A small DC motor's rotor turns in two identical plain bearings, one at each end. We need 1,000,000 a year.

- Shaft journal: 1.96 mm, hardened and ground.
- Front seat: a steel bore of 5.00 mm, 2.0 mm deep, with a 0.8 mm radius at its mouth. Rear seat: a nylon bore of 4.97 mm, 1.8 mm deep. The same bearing must stay tight in both, and may stand 0.2 mm out of the rear one.
- Speed: 6,500 rpm loaded, 8,750 rpm free, in both directions.
- Side load: about 1 N running, up to 4 N for a moment at stall.
- A polyester washer on the shaft touches the inner end face.
- Air at up to 60 °C, about 40 hours of running, and no relubrication.

With no relubrication the bearing must carry its own oil, so it is porous sintered bronze, pressed, sized and soaked. At a million a year, pressing also gives the shape without cutting.

The bore is 2.00 mm, which leaves 0.04 mm of running play, less what the press fits close it by. The outside is 5.06 mm: 0.06 mm tight in steel and 0.09 mm in nylon, which creeps and needs the firmer grip. The length of 2 mm fills the front seat.

All four edges are relieved by 0.2 mm chamfers. Each ends in a flat land 0.2 mm wide, so that the punches have no feather edge. That leaves 1.6 mm of bore to carry load: 1 N/(2 × 1.6) = 0.31 MPa. At 0.67 m/s the product is 0.21 MPa m/s, far below the 1.8 or so that oil-filled bronze allows.

CAD program (OpenSCAD, mm):

```openscad
// Bush. Each chamfer ends in a land, so that the punches have no feather edge.

$fn = 96;

PRESS = 0.03;  // interference in the steel seat, on the radius
CAN_WALL = 0.6;
BOSS_D = 6.2;
BUSH_D = BOSS_D - 2 * CAN_WALL + 2 * PRESS;
BUSH_BORE = 2;
BUSH_LENGTH = 2;
BUSH_CHAMFER = 0.2;
BUSH_LAND = 0.2;

inner = BUSH_BORE / 2;
outer = BUSH_D / 2;

module chamfered_rectangle(width, height, chamfer) {
    hull() {
        square([width, height - 2 * chamfer], center = true);
        square([width - 2 * chamfer, height], center = true);
    }
}

module profile() {
    translate([(inner + outer) / 2, BUSH_LENGTH / 2]) {
        chamfered_rectangle(outer - inner - 2 * BUSH_LAND, BUSH_LENGTH, BUSH_CHAMFER);
        square([outer - inner, BUSH_LENGTH - 2 * BUSH_CHAMFER], center = true);
    }
}

rotate_extrude() profile();
```
